This is the white left-hand side cover of a benchtop laboratory cabinet. It fills the 12 mm between the steel frame and the cabinet's outer side, and holds a smoked pane flush with that side.

Measure y back from the door's face and z up from the bench.
- Outline: inside y 5 to 745 and z 51 to 955. The front skins have an inner bend radius of 30 mm.
- Frame: M4 threads at y 60 and 713, each at z 120, 500 and 880. These screws must not show.
- Pane: 714 x 860 x 5 mm, corners R15, from y 14 and z 75, on 1 mm tape. It is cut out for the sockets between y 140 and 325, from its lower edge up to z 158. Four M4 screws pass through to the frame at (40, 217), (40, 666), (176, 921) and (566, 921).
- View: the frame is open from y 90 to 683 and above z 200.
- Socket plate: on the inside, sockets within y 140 to 325 and z 78 to 158; two M3 screws at y 129.5 and 335.5, z 118.

Expect 15 to 30 °C and ethanol wipes. 150 a year.

A plate with a recess does the whole job, so I rout it from 12 mm ABS on a vacuum table. At 150 a year a mould is not justified, and the router changes easily between left and right.

The outline is 739 x 902 mm with R29 corners, which leaves a 1 mm seam to the skins. A 6 mm deep recess takes tape and pane and brings the pane's face flush. It is 1.5 mm larger than the pane all round, for expansion.

The six frame screws sit in 14 mm counterbores, 2.5 mm below the recess floor, so the pane covers their heads. That leaves 3.5 mm of ABS under each washer. Their holes are 6 mm for M4. Between the outer screws, 760 mm of ABS grows about 0.9 mm over 15 K, which the play absorbs.

The window, 568 x 490 mm, stays inside the frame's opening and leaves a flat border for the tape. The socket plate's M3 threads run through the remaining 6 mm.

The part in FreeCAD (millimetres):

```python
"""Left surround."""

import FreeCAD as App
import Part
from FreeCAD import Vector

RIGHT = Vector(1, 0, 0)
LEFT = Vector(-1, 0, 0)


def pair(half, middle=0):
    return [middle - half, middle + half]


WIDTH, DEPTH, BOTTOM, TOP = 1420, 745, 46, 960
PANE_T = 5
NOSE_R = 35
SURROUND_T, SEAM = 12, 1
SIDE_PANE_Y, SIDE_PANE_Z, SIDE_PANE_R, PANE_ROOM = (14, 728), (75, 935), 15, 1.5
SIDE_WINDOW_Y, SIDE_WINDOW_Z = (90, 658), (215, 705)
PORT_Y = (140, 325)
PORT_Z = (78, 158)
PORT_R = 12
HALF, SKIN_X = WIDTH / 2, WIDTH / 2 - PANE_T
TUBE_DEEP = 60
SHEET_T = 2
FRAME_X = HALF - SURROUND_T
FRAME_Y = (30, DEPTH - SHEET_T)
MID_Y = sum(FRAME_Y) / 2
FRAME_D = FRAME_Y[1] - FRAME_Y[0]
UPRIGHT_Y = pair((FRAME_D - TUBE_DEEP) / 2, MID_Y)
PANE_SCREW_Z = (217, 666)
PANE_SCREWS = [Vector(-HALF, 40, z) for z in PANE_SCREW_Z]
PANE_SCREWS += [Vector(-HALF, y, 921) for y in pair(195, sum(SIDE_PANE_Y) / 2)]
SURROUND_SCREWS = [Vector(3.5 - SKIN_X, y, z) for y in UPRIGHT_Y for z in (120, 500, 880)]
PORT_SCREWS = [Vector(SHEET_T - FRAME_X, y, sum(PORT_Z) / 2) for y in pair(103, sum(PORT_Y) / 2)]
TAPE_T = 1


def holes(places, d, depth, way, origin):
    """Holes from each place along way; origin is where the piece stands among these places."""
    return [Part.makeCylinder(d / 2, depth, place - origin, way) for place in places]


def patch(xs, ys, zs, radius):
    """A block with its four edges along X rounded."""
    block = Part.makeBox(xs[1] - xs[0], ys[1] - ys[0], zs[1] - zs[0], Vector(xs[0], ys[0], zs[0]))
    edges = [e for e in block.Edges if e.BoundBox.YLength < 0.01 and e.BoundBox.ZLength < 0.01]
    return block.makeFillet(radius, edges)


at, inset = Vector(-FRAME_X, 0, 0), PANE_T + SEAM
through = (-SURROUND_T - 1, 1)

surround = patch((-SURROUND_T, 0), (inset, DEPTH), (BOTTOM + inset, TOP - inset), NOSE_R - inset)
surround = surround.cut(patch(through, SIDE_WINDOW_Y, SIDE_WINDOW_Z, 8))
surround = surround.cut(patch(through, PORT_Y, PORT_Z, PORT_R))
surround = surround.cut(patch(
    (-SURROUND_T - 1, -SURROUND_T + PANE_T + TAPE_T),
    (SIDE_PANE_Y[0] - PANE_ROOM, SIDE_PANE_Y[1] + PANE_ROOM),
    (SIDE_PANE_Z[0] - PANE_ROOM, SIDE_PANE_Z[1] + PANE_ROOM),
    SIDE_PANE_R + PANE_ROOM,
))
surround = surround.cut(holes(PANE_SCREWS + SURROUND_SCREWS, 6, SURROUND_T, RIGHT, at))
surround = surround.cut(holes(SURROUND_SCREWS, 14, PANE_T, LEFT, at))
surround = surround.cut(holes(PORT_SCREWS, 3, SURROUND_T, LEFT, at))

result = surround.removeSplitter()
Part.show(result)
```
